- Holds a roller that keeps a rubber track's upper run from sagging on to the beam below it.
- Datum: the beam's top face, at the roller's middle.
- Beam: 140 mm wide over its side plates; M6 nuts at ±26 mm along and ±44 mm across.
- Axle: 20 mm, lying across, 58 mm up. Roller 76 mm in diameter; with its spacers it fills 130 mm. Nuts on the axle clamp this stack with 47 kN.
- The track's inner face is 96 mm up.
- Load: about 65 N of belt, tenfold in shocks.
- Packed mud; the roller must come off for service.
- 400 a year.

The weight is small; the clamped stack decides the shape. A fork with 130 mm between its legs lets the axle's nuts pull both legs on to the spacers, which makes a closed frame of it. Two separate posts would have to be lined up each time.

It is laser cut from 5 mm S235 and folded twice, with 5 mm inside radius. The legs are 42 mm wide and rounded about the axle, so they end 79 mm up, 17 mm below the track. Their holes are 20.4 mm.

The foot spreads to 72 mm along the beam, so the four M6 bolts stand outside the line of the legs. The roller's underside is 20 mm up and clears the 5 mm foot by 15 mm, enough for low bolt heads. The bracket is powder coated by itself, as it is bolted on.

The model, in OpenSCAD:

```openscad
// Carrier bracket.

$fn = 96;

SPROCKET_Z = 198;
SPROCKET_ROOT = 98;
CARRIER_D = 76;
// its bracket is bolted on the beam
CARRIER_TAB = 42;
CARRIER_FOOT = [72, 110];
CARRIER_BOLTS = [52, 88];
AXLE_D = 19.98;
PLATE_T = 5;
PLATE_GAP = 130;
BEAM_Z = 200;
CLEAR_6 = 6.6;  // clearance hole, ISO 273
SIDES = [-1, 1];
TOP_RUN = SPROCKET_Z + SPROCKET_ROOT;
CARRIER_Z = TOP_RUN - CARRIER_D / 2;
PLATE_HALF = PLATE_GAP / 2 + PLATE_T;
high = CARRIER_Z - BEAM_Z;
BEND_R = 2 * PLATE_T;  // outside radius; the inside radius is one thickness
FOOT_R = 8;
eps = 0.01;

// The channel's outline, moved inwards by inset, with its lower corners rounded.
module outline(inset, top) {
    half = PLATE_HALF - inset;
    hull() {
        for (s = SIDES)
            translate([s * (PLATE_HALF - BEND_R), BEND_R])
                circle(BEND_R - inset);
        translate([-half, BEND_R])
            square([2 * half, top - BEND_R]);
    }
}

// Sheet folded up at both ends.
module folded() {
    rotate([90, 0, 90])
        linear_extrude(CARRIER_TAB, center = true)
            difference() {
                outline(0, high);
                outline(PLATE_T, high + 1);
            }
}

module foot() {
    linear_extrude(PLATE_T)
        offset(r = FOOT_R)
            square([CARRIER_FOOT[0] - 2 * FOOT_R, CARRIER_FOOT[1] - 2 * FOOT_R], center = true);
}

module carrier_bracket() {
    difference() {
        union() {
            folded();
            foot();
            for (s = SIDES)
                translate([0, s * (PLATE_HALF - PLATE_T / 2), high])
                    rotate([90, 0, 0])
                        cylinder(d = CARRIER_TAB, h = PLATE_T, center = true);
        }

        // axle, through both tabs
        translate([0, 0, high])
            rotate([90, 0, 0])
                cylinder(d = AXLE_D + 0.4, h = 2 * (PLATE_HALF + eps), center = true);

        // bolts into the beam
        for (a = SIDES, b = SIDES)
            translate([a * CARRIER_BOLTS[0] / 2, b * CARRIER_BOLTS[1] / 2, -eps])
                cylinder(d = CLEAR_6, h = PLATE_T + 2 * eps);
    }
}

carrier_bracket();
```
